A 7 kg battery pack hangs on a camera dolly's flat wall and is changed by hand, without tools. Its case is open toward the wall; this part closes it and carries the pack.

- Opening: 146 mm wide, 308 mm high from the foot, where it is open, to the lid's cap, which overhangs it.
- Two fixed studs on the wall, on the pack's centre line, 61 and 251 mm above its foot when hung. Each has a 10 mm neck, 3.3 mm long, and an 18 mm head, 3 mm thick.
- The case's end blocks have M3 threads 62 mm each side of centre, 7 and 301 mm above the foot.
- The outside must lie flat on the wall; inside, 10 mm is free.
- A plug under the pack engages by 10 mm and must be clear before the pack leaves the wall.
- Jolts of 5 g, possibly on one stud: 350 N.
- Quantity: 80 a year.

Hanging without tools calls for keyholes over the two studs. Each has a 19 mm entry for the 18 mm head and a 10.2 mm slot above the entry for the neck. Pack and plug must rise 16 mm before the heads come free, which is more than the plug's 10 mm.

The plate is 3 mm thick, so the 3.3 mm neck leaves 0.3 mm of play. A jolt on one stud bears on 10 × 3 mm: 350 / 30 = 12 MPa, which 5052 sheet takes easily. Its width of 145.4 mm leaves 0.3 mm each side in the case. Its height of 308 mm reaches the cap without play, and the plate can't sit lower, although the foot is open: the countersunk screws centre it, and with the plate 0.2 mm off centre their heads would stand about 0.2 mm proud of the back. The top edge must therefore come down by 0.3 mm, which makes the plate 307.7 mm high; the holes stay at their heights above the foot.

Laser cutting makes outline, keyholes and screw holes in one operation. The four M3 holes are then countersunk on the wall side, so that the back lies flat.

The model, in build123d:

```python
"""Battery back. Hangs on two studs by its keyholes.."""

from build123d import *

LID_T = 14
LID_CAP = 10
PACK_W = 150
PACK_Z = 269
PACK_H = 318
PACK_T = 2
PACK_BACK_T = 3
CASE_H = PACK_H - LID_CAP
PACK_STUD_Z, KEYHOLE = (330, 520), 16
CLEAR = {3: 3.4, 4: 4.5, 5: 5.5, 6: 6.6, 8: 9, 10: 11}
UP = (0, 0, 1)
DOWN = (0, 0, -1)
NORTH = (0, 1, 0)
FOOT = (Align.CENTER, Align.CENTER, Align.MIN)
CUT, BOTH = Mode.SUBTRACT, (-1, 1)


def facing(point, way):
    """A place whose z axis points along way."""
    return Plane(point, z_dir=way).location


def pegs(points, d, length, way=UP, mode=Mode.ADD):
    with Locations(*[facing(p, way) for p in points]):
        Cylinder(d / 2, length, align=FOOT, mode=mode)


def brick(x0, x1, y0, y1, z0, z1, r=0, mode=Mode.ADD):
    """A block between these planes, with upright corners of radius r."""
    with BuildSketch(Plane.XY.offset(z0)) as plan:
        with Locations(((x0 + x1) / 2, (y0 + y1) / 2)):
            RectangleRounded(x1 - x0, y1 - y0, r) if r else Rectangle(x1 - x0, y1 - y0)
    extrude(plan.sketch, z1 - z0, mode=mode)


def holes(points, d, depth, way=DOWN):
    pegs(points, d, depth, way, CUT)


def countersunk(points, m, through, way=DOWN, d=None):
    holes(points, d or CLEAR[m], through, way)
    with Locations(*[facing(p, way) for p in points]):
        Cone(1.12 * m, m / 2, 0.62 * m, align=FOOT, mode=CUT)


def back_screws(z):
    return [(side * 62, 0, z) for side in BOTH]


half = PACK_W / 2 - PACK_T - 0.3
with BuildPart() as part:
    brick(-half, half, 0, PACK_BACK_T, 0, CASE_H)
    with BuildSketch(Plane.XZ):
        for z in PACK_STUD_Z:
            with Locations((0, z - PACK_Z - KEYHOLE / 2 - 0.1)):
                SlotCenterToCenter(KEYHOLE, 10.2, rotation=90)
            with Locations((0, z - PACK_Z - KEYHOLE)):
                Circle(9.5)
    extrude(amount=-PACK_BACK_T, mode=CUT)
    countersunk(back_screws(LID_T / 2) + back_screws(CASE_H - LID_T / 2), 3, PACK_BACK_T, NORTH)

result = part.part
```
